We need 800 a year of the arm that carries one motor of a racing quadcopter. One design must fit all four corners.

Take the middle of the root as datum, with the motor axis at x = 78 mm. The arm lies flat on a metal plate. M3 screws pass up through it at (-9.2, 0) and (4.6, ±8) into round posts, 5 mm across, that stand on its upper face. These posts are 25 mm long and carry a second plate, together with 30 mm posts that stand on the first, so the arm's thickness must make up the 5 mm between them within 0.1 mm. An assembly pin needs a 7.5 mm hole at the datum. The motor has M3 threads on 16 and 19 mm spacings, either way round, and a 7 mm shaft end below its base.

The motor pulls up with 10 N. Its propeller turns 25 mm above the arm, with 4.5 mm to the frame at rest, and must never touch it. In a crash the arm must fold before the moment at its inner screw reaches 6.9 N m. Motor wires are taped along it, so it must not conduct. There is no budget for a mould.

An insulating arm that folds on cue, with no mould, points to polycarbonate sheet, routed to shape.

Thickness is caught between two limits. At 5 mm, the section beside the 7.5 mm hole folds at about 60 N on the motor, which is 60 x 0.087 = 5.2 N m at the inner screw. At 6 mm it would reach about 7.5 N m and spare the arm at the plate's expense. At 4 mm the arm would tilt twice as far under thrust. At 5 mm the shank's tilt brings the propeller 1.6 mm inward, out of 4.5. This thickness also brings the 25 mm posts level with the 30 mm ones. Stock sheet can be 5% out, or 0.25 mm, so it must be picked by measurement or faced to 5 ±0.1 mm before it is routed.

The root has a 3.5 mm radius round each screw. The shank narrows to 15 mm, then widens to a pad of about 27 mm. Four slots, 3.2 mm wide and at 45 degrees, cover both motor spacings round an 8 mm shaft hole.

The outline is symmetric, so it fits any corner. The upper edge has a 0.8 mm bevel, which leaves the posts' seats whole.

The part in CadQuery (millimetres):

```python
"""Arm. Origin in the middle of the root, motor along +x. It is symmetric, so it fits any corner, bevel up."""

from math import cos, hypot, radians, sin, sqrt
import cadquery as cq

MOTOR_DIAGONAL = 240
ROOT_RADIUS = 42  # middle of the frame to the middle of an arm root
ROOT_PITCH = 16  # side of the triangle of screws at an arm root
ROOT_HOLE_D = 7.5  # through both plates and the arm
CLEARANCE_D = 3.2  # 0.2 of play; the screws' chamfered tips lead them through the arms
ARM_T = 5
ARM_BEVEL = 0.8  # round the upper edge; it stays clear of the standoffs' seats
ROOT_LOBE_R = 3.5
ROOT_FLANK_R = 20
ROOT_FILLET = 5
NECK_W = 15
NECK_X = 33.5  # from the middle of the root
NECK_R = 140
PAD_R = 13.7
PAD_LEAD = 1  # the pad's rim is centred this far beyond the motor
SCALLOP_R = 12  # in each side of the pad
SCALLOP_FLOOR = 12.7  # from the motor's axis
TIP_NOTCH_R = 9
TIP_NOTCH_FLOOR = 13.1  # from the motor's axis
PAD_FILLET = 2
MOTOR_HOLE_D = 8  # clears the motor's shaft end and circlip
MOTOR_PITCHES = (16, 19)  # standard 16 x 19 M3 base of a 22xx motor, either way round
MOTOR_SLOT_ANGLE = 45
ARM_L = MOTOR_DIAGONAL / 2 - ROOT_RADIUS
MOTOR_SLOT_RADIUS = sum(MOTOR_PITCHES) / 4
MOTOR_SLOT_TRAVEL = (MOTOR_PITCHES[1] - MOTOR_PITCHES[0]) / 2


def polar(radius, angle, centre=(0, 0)):
    return centre[0] + radius * cos(radians(angle)), centre[1] + radius * sin(radians(angle))


def root_screws(centre=(0, 0), angle=0):
    """The three screws of an arm root; the first lies toward the middle of the frame."""
    return [polar(ROOT_PITCH / sqrt(3), angle + turn, centre) for turn in (180, 300, 60)]


def blend(first, second, radius):
    """The circle that rounds the corner of two others, right of the line from first to second."""
    (x, y, r1), (x2, y2, r2) = first, second
    d = hypot(x2 - x, y2 - y)
    ux, uy = (x2 - x) / d, (y2 - y) / d
    along = ((r1 - radius) ** 2 - (r2 - radius) ** 2 + d**2) / (2 * d)
    across = sqrt((r1 - radius) ** 2 - along**2)
    return x + along * ux + across * uy, y + along * uy - across * ux, radius


def touch(first, second):
    """The point where two tangent circles meet."""
    (x, y, r1), (x2, y2, r2) = first, second
    t = r1 / (r1 - r2)
    return x + t * (x2 - x), y + t * (y2 - y)


screws = root_screws()

# circles of the outline as x, y, radius; the radius of a hollow is negative
flank_distance = ROOT_PITCH / (2 * sqrt(3)) + sqrt((ROOT_FLANK_R + ROOT_LOBE_R) ** 2 - (ROOT_PITCH / 2) ** 2)
inner_lobe = (*screws[0], ROOT_LOBE_R)
flank = (*polar(flank_distance, 120), -ROOT_FLANK_R)
outer_lobe = (*screws[2], ROOT_LOBE_R)
neck = (NECK_X, NECK_W / 2 + NECK_R, -NECK_R)  # waisted shank
scallop = (ARM_L, SCALLOP_FLOOR + SCALLOP_R, -SCALLOP_R)
pad = (ARM_L + PAD_LEAD, 0, PAD_R)  # lobed motor pad
notch = (ARM_L + TIP_NOTCH_FLOOR + TIP_NOTCH_R, 0, -TIP_NOTCH_R)

side = [
    inner_lobe,
    flank,
    outer_lobe,
    blend(outer_lobe, neck, -ROOT_FILLET),
    neck,
    blend(neck, scallop, PAD_FILLET),
    scallop,
    blend(pad, scallop, PAD_FILLET),
    pad,
    blend(notch, pad, PAD_FILLET),
    notch,
]
upper = [touch(first, second) for first, second in zip(side, side[1:])]
lower = [(x, -y) for x, y in reversed(upper)]

outline = (
    cq.Workplane("XY")
    .moveTo(*lower[-1])
    .threePointArc((screws[0][0] - ROOT_LOBE_R, 0), upper[0])
)
for point in upper[1:] + lower:
    outline = outline.tangentArcPoint(point, relative=False)

arm = outline.close().extrude(ARM_T).faces(">Z").edges().chamfer(ARM_BEVEL)
arm = (
    arm.faces(">Z")
    .workplane(origin=(0, 0, 0))
    .pushPoints(screws)
    .hole(CLEARANCE_D)
    .pushPoints([(0, 0)])
    .hole(ROOT_HOLE_D)
    .pushPoints([(ARM_L, 0)])
    .hole(MOTOR_HOLE_D)
)
arm = (
    arm.faces(">Z")
    .workplane(origin=(ARM_L, 0, 0))
    .polarArray(MOTOR_SLOT_RADIUS, MOTOR_SLOT_ANGLE, 360, 4)
    .slot2D(MOTOR_SLOT_TRAVEL + CLEARANCE_D, CLEARANCE_D)
    .cutThruAll()
)

result = arm
```
